- Task: seats one end of a tine's pivot pin in the frame of a scrap grapple.
- Datum: the pin's axis and the inner face of the cheek.
- Cheek: 12.7 mm structural plate with a 100.2 mm hole.
- Pin: 69.8 mm. It is kept from turning at its other end, and it must line up with a second seat in the opposite cheek.
- Inside: a bronze shim, 110 mm across, runs against the cheek round the pin.
- Outside: a 90 mm washer and a nut close the pin's end.
- Load: 121 kN across the pin, with shocks, in changing directions.
- Mud and rain. 200 a year.

The cheek alone would carry 121 kN on 12.7 mm of bore, or 136 MPa, and shocks would soon hammer it oval. The boss lengthens the seat to 32.7 mm. Less its 1 mm chamfers, that brings the pressure down to 56 MPa.

The pin doesn't turn in it, so S355 will do. It welds readily to the cheek and needs no bush. It is turned in one simple shape: a 100 mm spigot that fills the cheek's hole, and a 156 mm collar, 20 mm high, on the outside. The spigot ends flush with the inner face, so the shim has a flat to run on. The collar gives 490 mm of weld, about 250 N on each millimetre, and a broad face for the washer.

The 70 mm bore is finished after welding, in line with the opposite seat, because weld shrinkage would otherwise pinch the pin.

CAD program (build123d, mm):

```python
"""Plain boss. z runs outward along the pin's axis from the cheek's outer face; the cheek's inner face lies at z = -12.7."""

import math
from typing import NamedTuple
from build123d import *

T13 = 12.7


class Round(NamedTuple):
    """A turned shape: outside and inside as (diameter, z), z rising; grooves and inner recesses as (diameter, from, to)."""
    outside: list
    inside: list = ()
    grooves: list = ()
    recesses: list = ()


def stepped(*steps, edge=1.0):
    """A turned contour from (diameter, from, to) steps with its outer corners chamfered; a negative edge makes it a bore."""
    way, size, line = math.copysign(1, edge), abs(edge), []
    for k, (d, z0, z1) in enumerate(steps):
        low = k == 0 or way * (d - steps[k - 1][0]) > 2 * size
        high = k == len(steps) - 1 or way * (d - steps[k + 1][0]) > 2 * size
        line += [(d - 2 * edge, z0), (d, z0 + size)] if low else [(d, z0)]
        line += [(d, z1 - size), (d - 2 * edge, z1)] if high else [(d, z1)]
    return line


PIVOT_D = 70
CHEEK_T = T13
PIVOT_BOSS_D = 156
PIVOT_BOSS_H = 20
PIVOT_SPIGOT = 100


def half_section(shape):
    """The half section of a turned shape, to be revolved about Z."""
    inside = shape.inside or [(0, shape.outside[0][1]), (0, shape.outside[-1][1])]
    with BuildSketch(Plane.XZ) as section:
        Polygon(*((d / 2, z) for d, z in [*shape.outside, *reversed(inside)]), align=None)
        for d, z0, z1 in shape.grooves:
            Polygon((d / 2, z0), (d, z0), (d, z1), (d / 2, z1), align=None, mode=Mode.SUBTRACT)
        for d, z0, z1 in shape.recesses:
            Polygon((0, z0), (d / 2, z0), (d / 2, z1), (0, z1), align=None, mode=Mode.SUBTRACT)
    return section.sketch


def drilled(holes):
    """The metal that drills and taps take out; each begins a little outside, for a round face. Drills over 25 end flat."""
    cuts = []
    for h in holes:
        mouth = h.thread.d if h.thread else h.d
        steps = [(mouth, -2), *([(mouth, h.thread_depth), (h.d, h.thread_depth)] if 0 < h.thread_depth < h.depth else [])]
        steps += [(steps[-1][0], h.depth), (0, h.depth + 0.3 * h.d * (h.d <= 25))]
        with BuildPart() as cut:
            with BuildSketch(Plane.XZ):
                Polygon((0, -2), *((d / 2, z) for d, z in steps), align=None)
            revolve(axis=Axis.Z)
        cuts.append(cut.part.moved(Location(Plane(origin=h.at, z_dir=h.along))))
    return cuts


def boss(d, h, spigot, through, bore):
    """A boss that is welded on a plate, its spigot in the plate's hole."""
    return Round(stepped((spigot, -through, 0), (d, 0, h), edge=1.5), stepped((bore, -through, h), edge=-1))


PIVOT_BOSS = boss(PIVOT_BOSS_D, PIVOT_BOSS_H, PIVOT_SPIGOT, CHEEK_T, PIVOT_D)
shape = PIVOT_BOSS
holes = ()

with BuildPart() as piece:
    revolve(half_section(shape), Axis.Z)
    if holes:
        add(drilled(holes), mode=Mode.SUBTRACT)

result = piece.part
```
